Two cables enter a motor's terminal box through this piece, which houses their rubber seal. 5,000 a year, IP65, up to 115 °C.

Datum: the lid's rear face, midway between the cables; x across, y up, z to the rear.
1. Cables up to 12.6 and 9 mm across at x = 9.6 and -9.6.
2. Lid side: gasket 38.2 × 19.4 × 1.5 mm, a frame 3 mm wide with an opening of 32.2 × 13.4 mm, to be squeezed by a fifth; two M3 × 8 screws at (0, ±3.5) that need 4.4 mm in the lid.
3. The lid's own screws stand at x = ±23.7, z = 3. Their heads are 5.5 mm across, reach up to y = -8.5 and are turned from above. The lid's rim lies below y = -11.5.
4. Far side: a seal 39 × 19.4 × 6 mm, to be squeezed by about a tenth, on a backing plate 37.8 × 18.2 × 2.5 mm. An end plate presses it with M3 screws at x = ±23.5, which reach 5.5 mm in.

Pockets from both sides and thin walls make this a die casting in A380; only holes and threads are machined.

The end plate's screws need a body 54 mm wide, but the lid's screws stand in its way. So the first 8.3 mm are a neck 41.6 mm wide. It passes the heads by about 0.3 mm and leaves them open to a key from above.

On the lid side the gasket lies in a seat 1.2 mm deep. A metal pad in its middle takes the two screws, so they cannot over-squeeze the rubber.

From the rear, the seal's share of the pocket is 5.35 mm deep. The 6 mm seal is thus squeezed by 0.65 mm when the end plate meets metal. The backing plate rests on a ledge 2.5 mm further in. Behind it a room of 35 × 16 mm holds the inner screws' heads on a 3.6 mm wall, through which both cables pass in 13 mm holes.

The part in build123d (millimetres):

```python
"""Cable entry."""

import math
from build123d import *

CAST_ROUND = 0.6  # inside corners of die castings
CLEARANCE = {2.5: 2.7, 3: 3.4, 4: 4.5}  # ISO 273 holes by screw size
PITCH = {2.5: 0.45, 3: 0.5, 4: 0.7}
BOX_WIDE, BOX_LONG, BOX_ROUND, BOX_DRAFT = 54, 81, 1.5, 1.5
RUBBER_GAP = 1.2
ENTRY_LONG = 20
ENTRY_NECK = 8.3
ENTRY_NECK_WIDE = 41.6
ENTRY_LOW, ENTRY_TOP, ENTRY_SHOULDER, ENTRY_TOP_WIDE, ENTRY_BROW, ENTRY_DRAFT = -11.5, 13, 6.2, 38.5, 2, 1
CLAMP_SCREW_X = 23.5
CABLE_X, CABLE_WAY, ENTRY_SCREW_Y = 9.6, 13, 3.5
ENTRY_GASKET_SIZE, ENTRY_GASKET_ROUND, ENTRY_PAD = (38.2, 19.4), 5, (5.7, 12.4)
ENTRY_WALL, ENTRY_ROOM = 3.6, (35, 16)
SEAL_SIZE = (39, 19.4)
SEAL_POCKET = 5.35
SEAL_ROUND = 5
BACKING_THICK = 2.5
CLAMP_TAP = (3, 7, 8.5)


def mirrored(half):
    """A symmetric outline from its right half, listed upward."""
    return half + [(-x, y) for x, y in reversed(half)]


def lean(depth, degrees):
    return depth * math.tan(math.radians(degrees))


CABLES = [(CABLE_X, 0), (-CABLE_X, 0)]
ENTRY_SCREWS = [(0, ENTRY_SCREW_Y), (0, -ENTRY_SCREW_Y)]
CLAMP_SCREWS = [(CLAMP_SCREW_X, 0), (-CLAMP_SCREW_X, 0)]


def turned(points):
    """A body of revolution about z from (diameter, z) points."""
    with BuildPart() as body:
        with BuildSketch(Plane.XZ):
            with BuildLine():
                Polyline(*[(d / 2, z) for d, z in points], close=True)
            make_face()
        revolve(axis=Axis.Z)
    return body.part


def drafted(profile, amount, angle, radius=0.0):
    """The profile extruded along z, its sides leaning in by the draft angle and its far edges rounded."""
    way = Vector(0, 0, math.copysign(1, amount))
    solids = []
    for face in profile.sketch.faces():
        solid = Solid.extrude(face, way * abs(amount))
        solid = solid.draft(solid.faces() - solid.faces().filter_by(Plane.XY), Plane(face.center(), z_dir=way), angle)
        solids.append(solid.fillet(radius, solid.faces().sort_by(Axis((0, 0, 0), way))[-1].edges()) if radius else solid)
    return solids


def prism(plane, points):
    """An outline drawn right through a piece."""
    with BuildPart() as body:
        with BuildSketch(plane):
            with BuildLine():
                Polyline(*points, close=True)
            make_face()
        extrude(amount=BOX_LONG, both=True)
    return body.part


def tapped(plane, places, tap):
    """Blind tapped holes that go in against the plane's normal, each with the room that its tap drill leaves."""
    d, thread, drilled = tap
    core = d - PITCH[d]
    hole = turned([(0, 0), (d, 0), (d, -thread), (core, -thread), (core, -drilled), (0, -drilled - 0.18 * core)])
    return [plane.location * Pos(*place) * hole for place in places]


def entry_section():
    with BuildSketch() as section:
        Polygon(*mirrored([(BOX_WIDE / 2, ENTRY_LOW), (BOX_WIDE / 2, ENTRY_SHOULDER), (ENTRY_TOP_WIDE / 2, ENTRY_TOP)]), align=None)
        fillet(section.vertices(), BOX_ROUND)
    return section.sketch


def cable_entry_casting():
    back, ledge = Plane.XY.offset(ENTRY_LONG), SEAL_POCKET + BACKING_THICK
    with BuildPart() as casting:
        with BuildSketch(back) as outline:
            add(entry_section())
        add(drafted(outline, -ENTRY_LONG, ENTRY_DRAFT))
        neck = ENTRY_NECK_WIDE / 2
        for way in (-1, 1):  # the neck clears the lid's screws
            add(prism(Plane.XZ, [(way * (neck - lean(ENTRY_NECK, BOX_DRAFT)), 0), (way * neck, ENTRY_NECK - 1), (way * (neck + 1), ENTRY_NECK),
                                 (way * BOX_WIDE, ENTRY_NECK), (way * BOX_WIDE, 0)]), mode=Mode.SUBTRACT)
        add(prism(Plane.YZ, [(ENTRY_TOP - ENTRY_BROW, 0), (ENTRY_TOP, ENTRY_BROW), (ENTRY_TOP, 0)]), mode=Mode.SUBTRACT)
        with BuildSketch() as seat:  # seat of the gasket
            RectangleRounded(*[side + 0.6 for side in ENTRY_GASKET_SIZE], ENTRY_GASKET_ROUND + 0.3)
            RectangleRounded(*ENTRY_PAD, 2, mode=Mode.SUBTRACT)  # the screws clamp through this pad
        add(drafted(seat, RUBBER_GAP, 10), mode=Mode.SUBTRACT)
        with BuildSketch(back) as pocket:  # pocket of the cable seal
            RectangleRounded(SEAL_SIZE[0] + 0.3, SEAL_SIZE[1] + 0.3, SEAL_ROUND + 0.15)
        add(drafted(pocket, -ledge, 3.5), mode=Mode.SUBTRACT)
        with BuildSketch(back.offset(-ledge)) as room:
            RectangleRounded(*ENTRY_ROOM, SEAL_ROUND - 1)
        add(drafted(room, ENTRY_WALL + ledge - ENTRY_LONG, 3, CAST_ROUND), mode=Mode.SUBTRACT)
        with BuildSketch(Plane.XY.offset(ENTRY_WALL)) as ways:
            with Locations(*CABLES):
                Circle(CABLE_WAY / 2 + 0.25)
        add(drafted(ways, RUBBER_GAP - ENTRY_WALL, 6), mode=Mode.SUBTRACT)
    return casting.part


with BuildPart() as entry:
    add(cable_entry_casting())
    with Locations(*ENTRY_SCREWS):
        Hole(CLEARANCE[3] / 2)
    add(tapped(Plane.XY.offset(ENTRY_LONG), CLAMP_SCREWS, CLAMP_TAP), mode=Mode.SUBTRACT)

result = entry.part
```
